Each of two RF power transistors passes up to 125 W through a flange of only 10 x 28 mm. Below them lies an aluminium heat sink. The part asked for goes between the two and widens the path of the heat. 400 are needed a year.

Datum: the sink's top face, midway between the transistors, which stand in line along y (mm).

- Flanges centred at y = ±35, long side along y, each with two M3 screws 21 apart that go on into threads in the sink.
- A circuit board has its underside at z = 6. It is nominally 1.6 thick but may come thicker. The flanges pass through windows of 11 x 30 in it.
- The flanges are 1.6 thick, with solder tabs level with their tops. They must seat before the tabs touch the board.
- Seats flat within 0.05, for thermal grease.
- A thermostat begins at y = -65.

At each flange the heat flux is 125 W / 280 mm² = 0.45 W/mm², so the first few millimetres should conduct as well as possible. Copper does, at about 390 W/mK. Even if the heat went straight down, 6.3 mm of it would cost only 0.45 × 6.3 / 0.39 = 7 K.

The block is 30 x 120 mm. That gives each transistor 1800 mm² of contact with the aluminium, 6.4 times its flange. The copper reaches 10 mm past the flanges at the sides and 11 mm at the ends.

It is 6 mm thick, to meet the underside of the board. Under each flange stands a pedestal of 10 x 28 mm, 0.3 mm high, which fits into the board's window. It lifts the tabs 0.3 mm above a 1.6 mm board, so a somewhat thicker board still can't hold the flange off its seat.

The block is sawn from bar and milled, which also makes the seats flat. Four 3.4 mm holes let the transistors' screws clamp it to the sink. It is nickel plated.

CAD program (CadQuery, mm):

```python
"""Heat spreader."""

import cadquery as cq

M3_CLEAR = 3.4
RF_Y = -129.5
FIN_PITCH = 7
FET_X, FET_SPAN, SPREADER = 318, 3 * FIN_PITCH, (30, 120, 6)
FET_FLANGE = (10, FET_SPAN + 7)
PEDESTAL = 0.3  # under each flange, so that it seats before the tabs meet the thickest board
FETS = [(FET_X, RF_Y + s * 5 * FIN_PITCH) for s in (1, -1)]
FET_SCREWS = [(x, y + s * FET_SPAN / 2) for x, y in FETS for s in (-1, 1)]

spreader = (
    cq.Workplane("XY")
    .box(*SPREADER, centered=(True, True, False))
    .faces(">Z")
    .workplane()
    .pushPoints([(0, y - RF_Y) for _, y in FETS])
    .rect(*FET_FLANGE)
    .extrude(PEDESTAL)
    .faces(">Z")
    .workplane()
    .pushPoints([(x - FET_X, y - RF_Y) for x, y in FET_SCREWS])
    .hole(M3_CLEAR)
)

result = spreader
```
